At the nose of a small quadcopter, one piece has to carry the front of two sloping guards and hold a tilting camera. Datum: top of the main plate, midway between the front guard screws; nose -x, up z; mm.

- Upright M2 guard screws at (0, ±8.4). The guards' undersides are 9.9 high there and fall outward at 28 degrees; their ears are 5.2 wide along x.
- M2 x 6 cap screws into the plate at (-22.5, ±13.8), tightened after the camera is clamped.
- The camera's cradle is 13.7 wide and turns about y at x -16.1, z 2.8. An M2 x 6 screw enters each side, and the angle must hold by friction.
- The cradle's stops need a flat face at z 0, just outside its sides, within 3.4 of x -16.1.
- The battery ends at x 3.6.
- A hard landing puts 5 N on one guard.
- 500 a year, without costly tooling.

Sloping seats, upright screws and side cheeks in one piece would need a mould with slides. Sintered PA12 gives the shape without tooling, and it is springy enough to clamp.

A portal 5.2 mm wide stands under the guards' ears, its top cut to their slope. It ends at x 2.6, 1 mm short of the battery. Two cheeks 3 mm thick reach forward from it, 14 mm apart, which leaves 0.15 mm to each side of the cradle.

The pivot screws must close that gap. While the nose screws are loose, each cheek is a cantilever 13.5 mm long and about 4 mm high at its root, so some 3 N bends it in. The rest of the screw force clamps the cradle.

The cheeks' undersides are flat at z 0 round the pivot, for the stops. Lugs 2 mm thick tie their front ends to the nose screws. Upright holes are 2.4 mm, to allow for the printing.

CAD program (build123d, mm):

```python
"""Front mount. A portal under the guards' ears, with two cheeks that reach forward to the camera. Its origin lies between the guard screws."""

import math
from build123d import *

NOSE_X, NOSE_Y = -50.5, 13.8
FRONT_X, FRONT_Y = -28, 8.4
M2_CLEAR = 2.2
M2_PRINTED = 2.4
PLATE_Z, PLATE_T = 22, 2
DECK_Z = PLATE_Z + PLATE_T
BOSS_R = 2.9
GUARD_T, GUARD_SLOPE, GUARD_Y, GUARD_Z = 2, 28, 12.4, 34
SIN, COS, TAN = (f(math.radians(GUARD_SLOPE)) for f in (math.sin, math.cos, math.tan))
PORTAL_W, PORTAL_IN, PORTAL_OUT, PORTAL_CLEAR, PORTAL_R = 5.2, 5.4, 11.4, 9, 2
PIVOT_X, PIVOT_Z, CHEEK_Y, CHEEK_T = -44.1, 26.8, 7, 3
LUG_X, LUG_W, LUG_T = -50.1, 4.8, 2
CHEEK = [(-52.5, 0, 0), (-40, 0, 1), (-35.5, 0.7, 1), (-33.2, 3.5, 1), (FRONT_X, 5, 0), (FRONT_X, 8.5, 0), (-31, 8.5, 1), (-36, 6, 2),
         (-47, 6, 1.5), (-49.5, LUG_T, 0), (-52.5, LUG_T, 0)]
CHEEK_HOLE_D, CHEEK_HOLE_AT = 1.2, (-40.7, 3.4)


def guard_top(y):
    """Height of a guard's upper face, y from the spine."""
    return GUARD_Z - (y - GUARD_Y) * TAN


def guard_seat(y):
    """Height of a guard's underside above the main plate, y from the spine."""
    return guard_top(y) - GUARD_T / COS - DECK_Z


def outline(corners):
    """A flat face through corners (x, y) or (x, y, radius)."""
    points = [c[:2] for c in corners]
    turn = sum(a[0] * b[1] - a[1] * b[0] for a, b in zip(points, points[1:] + points[:1]))
    with BuildSketch() as face:
        Polygon(*(points if turn > 0 else points[::-1]), align=None)
        for x, y, *radius in corners:
            if radius and radius[0]:
                fillet(face.vertices().sort_by_distance((x, y, 0))[0], radius[0])
    return face.sketch


def both_sides(half):
    """The corners of a shape that is symmetric about its second axis."""
    return half + [(-c[0], *c[1:]) for c in reversed(half)]


portal = [(PORTAL_OUT, 0), (PORTAL_OUT, guard_seat(PORTAL_OUT), 0.4), (PORTAL_IN, guard_seat(PORTAL_IN), 0.5)]
with BuildPart() as mount:
    with BuildSketch(Plane.YZ):
        add(outline(both_sides(portal)))
        RectangleRounded(2 * PORTAL_IN, 2 * PORTAL_CLEAR, PORTAL_R, mode=Mode.SUBTRACT)
    extrude(amount=PORTAL_W / 2, both=True)
    for side in (-1, 1):
        with BuildSketch(Plane.XZ.offset(side * (CHEEK_Y + CHEEK_T / 2))):
            add(outline([(x - FRONT_X, z, r) for x, z, r in CHEEK]))
            with Locations((PIVOT_X - FRONT_X, PIVOT_Z - DECK_Z)):
                Circle(M2_CLEAR / 2, mode=Mode.SUBTRACT)
            with Locations((CHEEK_HOLE_AT[0] - FRONT_X, CHEEK_HOLE_AT[1])):
                Circle(CHEEK_HOLE_D / 2, mode=Mode.SUBTRACT)
        extrude(amount=CHEEK_T / 2, both=True)
        with BuildSketch():
            with Locations((NOSE_X - FRONT_X, side * NOSE_Y)):
                Circle(BOSS_R)
            with Locations((LUG_X - FRONT_X, side * (NOSE_Y + CHEEK_Y) / 2)):
                Rectangle(LUG_W, NOSE_Y - CHEEK_Y)
        extrude(amount=LUG_T)
    with Locations(*[(x - FRONT_X, side * y) for x, y in ((FRONT_X, FRONT_Y), (NOSE_X, NOSE_Y)) for side in (-1, 1)]):
        Hole(M2_PRINTED / 2)

result = mount.part
```
